Eight of these sit at the ends of a spraying drone's bars, which makes 24,000 a year. Each closes the end of a 12 x 1 mm aluminium tube that slopes down at 14 degrees toward that end, and turns the flow into a nozzle that must point straight down. The nozzle is bought: a G1/8 stud 6 mm long, under it a winged cap 23 mm across and 31 mm over the wings. It passes 0.6 l/min. Pressure reaches 3.5 bar, and the tube is glued in, without a screw. Pesticide inside and out, and the odd branch.

The holder takes up the 14 degrees, so that the nozzle hangs plumb on a sloping tube. It is moulded in PA6-GF30, parted through both bores.

The tube sits in a 12.1 mm bore, 10 mm deep. At 3.5 bar the liquid pushes with 0.35 x 115 = 40 N; the glue has 377 mm², so it sees 0.11 MPa. The bore is cored first and then drilled on its slant, which gives the glue an even gap.

The upright barrel is 14 mm across and tapped G1/8, 8 mm deep for the 6 mm stud. About 2.1 mm of wall remains round the thread and 2.2 mm round the tube. The port's face lies 15 mm below the point where the axes meet, which keeps the cap's wings clear of the tube.

A 4.5 mm passage joins the bores. At 0.6 l/min the liquid moves through it at 0.6 m/s, so little pressure is lost.

CAD program (FreeCAD, mm):

```python
"""Nozzle holder."""

import math
import FreeCAD as App
import Part
from FreeCAD import Vector

Y = Vector(0, 1, 0)
Z = Vector(0, 0, 1)
RIB_DRAFT = 0.6
PLAY = 0.1
G18 = (9.73, 0.907)
DRILL_POINT = 59
BAR_D = 12
BAR_BEND = 14
CROSS_BORE = 8.8
HOLDER_SEAT, HOLDER_MOUTH, HOLDER_DROP, HOLDER_D = 7.5, 17.5, 15, 14


def peg(d, start, way, length, draft=0):
    """A round from start along way; with draft it narrows as it goes."""
    if draft:
        return Part.makeCone(d / 2, d / 2 - length * math.tan(math.radians(draft)), length, Vector(start), way)
    return Part.makeCylinder(d / 2, length, Vector(start), way)


def turned(profile):
    """A profile of (radius, height) points revolved about z."""
    points = [Vector(x, 0, z) for x, z in profile]
    face = Part.Face(Part.makePolygon(points + points[:1]))
    return face.revolve(Vector(0, 0, 0), Z, 360)


def bores(holes):
    """The rounds that a list of (mouth, way, diameter, depth) takes out."""
    return [peg(d, Vector(at) - way, way, depth + 1) for at, way, d, depth in holes]


def pointed(holes):
    """Blind drilled holes, with the cone of the drill's point."""
    return bores(holes) + [peg(d, Vector(at) + way * depth, way, 0.29 * d, DRILL_POINT) for at, way, d, depth in holes]


BAR_WAY = Vector(0, math.cos(math.radians(BAR_BEND)), -math.sin(math.radians(BAR_BEND)))
HOLDER_BORE = [(BAR_WAY * -HOLDER_MOUTH, BAR_WAY, BAR_D + PLAY, HOLDER_MOUTH - HOLDER_SEAT)]
HOLDER_PORT = [((0, 0, -HOLDER_DROP), Z, G18[0], 8)]


def holder_cores():
    """The upright passage, the cored seat of the bar, and the passage between them."""
    seat = Vector(0, -HOLDER_SEAT - 1, -BAR_WAY.z * (HOLDER_SEAT + HOLDER_MOUTH) / 2)
    return [
        peg(CROSS_BORE, (0, 0, -HOLDER_DROP), Z, HOLDER_DROP + 5, RIB_DRAFT),
        peg(8.8, seat, -Y, 40, -RIB_DRAFT),
        peg(4.5, (0, 0, 1.8), -Y, 10, -RIB_DRAFT),
    ]


drilled = True

r = HOLDER_D / 2
holder = peg(BAR_D + 4.5, BAR_WAY * -HOLDER_MOUTH, BAR_WAY, HOLDER_MOUTH - 4.5)
holder = holder.fuse(peg(BAR_D + 4.5, BAR_WAY * -4.5, BAR_WAY, 4.5, 35))
holder = holder.fuse(turned([(0, -HOLDER_DROP), (r - 0.8, -HOLDER_DROP), (r, 0.8 - HOLDER_DROP), (r, 6), (r - 1.5, 7.5), (0, 8)]))
holder = holder.removeSplitter()
for core in holder_cores():
    holder = holder.cut(core)
if drilled:
    for hole in pointed(HOLDER_BORE) + bores(HOLDER_PORT):
        holder = holder.cut(hole)

result = holder.removeSplitter()
Part.show(result)
```
